- Insulates and holds three charging contacts at a robot's rear, where a dock's sprung pins meet them.
- Datum: centre of the block's back, which lies on a steel frame plate; x across, y up.
- Frame plate: 96 x 32 mm opening in the middle for studs and cables, M4 threads at x ±56, y ±19.
- Contacts at x -34, 0 and 34: heads 22 mm across flats (x), 26 mm long, 5 mm high, on M8 studs. The block must stop them turning.
- The outer two carry 48 V and 30 A. Flat steel laid on the block must not bridge them. The middle one, the pilot, must touch 3 mm later.
- Cover opening round it: 134 x 60 mm. The bumper reaches 27.5 mm out from the back.
- Damp floors, docking several times a day; 300 a year.

At 300 a year a mould isn't worth its price, so the block is milled from acetal plate, which insulates, takes up little water and cuts cleanly. It measures 130 x 56 x 14 mm. That leaves 2 mm to the cover all round and keeps its face well behind the bumper.

Each contact sits in a pocket of 22.2 x 26.6 mm, whose long sides hold its flats while the nut is tightened. The outer pockets are 7 mm deep, so the 5 mm heads lie 2 mm below the face, out of reach of flat steel. The middle one is 10 mm deep. Its head lies 3 mm lower, touches last, and still has 4 mm of acetal under it. Walls of 11.8 mm separate the pockets.

The four M4 screws are sunk 7 mm, so no frame steel stands at the face.

CAD program (build123d, mm):

```python
"""Charging block."""

from build123d import *

CLEAR = {3: 3.4, 4: 4.5, 5: 5.5, 6: 6.6, 8: 9, 10: 11}  # ISO 273 medium
CHARGE_BLOCK, CHARGE_SCREWS, CHARGE_RADIUS, CHARGE_SINK = (130, 56, 14), [(u, v) for u in (-56, 56) for v in (-19, 19)], 5, 7
CONTACT_SEAT = (22.2, 26.6, 7)
CONTACTS = [(-34, 7), (34, 7), (0, 10)]  # place and depth of seat: plus, minus and the pilot, which makes last and breaks first


def contour(*corners):
    """A closed outline through corners (x, y) or (x, y, radius)."""
    with BuildSketch() as outline:
        with BuildLine():
            Polyline([c[:2] for c in corners], close=True)
        make_face()
        for x, y, radius in (c for c in corners if len(c) > 2 and c[2]):
            fillet(outline.vertices().sort_by_distance((x, y, 0))[0], radius)
    return outline.sketch


def window(x0, y0, x1, y1, radius=0):
    return contour((x0, y0, radius), (x1, y0, radius), (x1, y1, radius), (x0, y1, radius))


def oblong(width, height, radius=0, at=(0, 0)):
    return window(at[0] - width / 2, at[1] - height / 2, at[0] + width / 2, at[1] + height / 2, radius)


def pad(sketch, start, end, plane=Plane.XY, mode=Mode.ADD):
    """Extrudes a sketch between two heights above a plane."""
    extrude(plane.offset(start) * sketch, amount=end - start, dir=plane.z_dir, mode=mode)


def pocket(sketch, start, end, plane=Plane.XY):
    pad(sketch, start, end, plane, Mode.SUBTRACT)


def bosses(points, diameter, start, end, plane=Plane.XY, mode=Mode.ADD):
    with BuildSketch() as circles:
        with Locations(*points):
            Circle(diameter / 2)
    pad(circles.sketch, start, end, plane, mode)


def holes(points, diameter, start, end, plane=Plane.XY):
    bosses(points, diameter, start, end, plane, Mode.SUBTRACT)


width, height, thickness = CHARGE_BLOCK
with BuildPart() as block:
    pad(oblong(width, height, CHARGE_RADIUS), 0, thickness)
    for u, depth in CONTACTS:  # the contacts lie below the face, where no flat steel bridges them
        pocket(oblong(*CONTACT_SEAT, (u, 0)), thickness - depth, thickness)
        holes([(u, 0)], CLEAR[8], 0, thickness)
    with Locations(*((u, v, thickness) for u, v in CHARGE_SCREWS)):
        CounterBoreHole(CLEAR[4] / 2, 5, CHARGE_SINK)

result = block.part
```
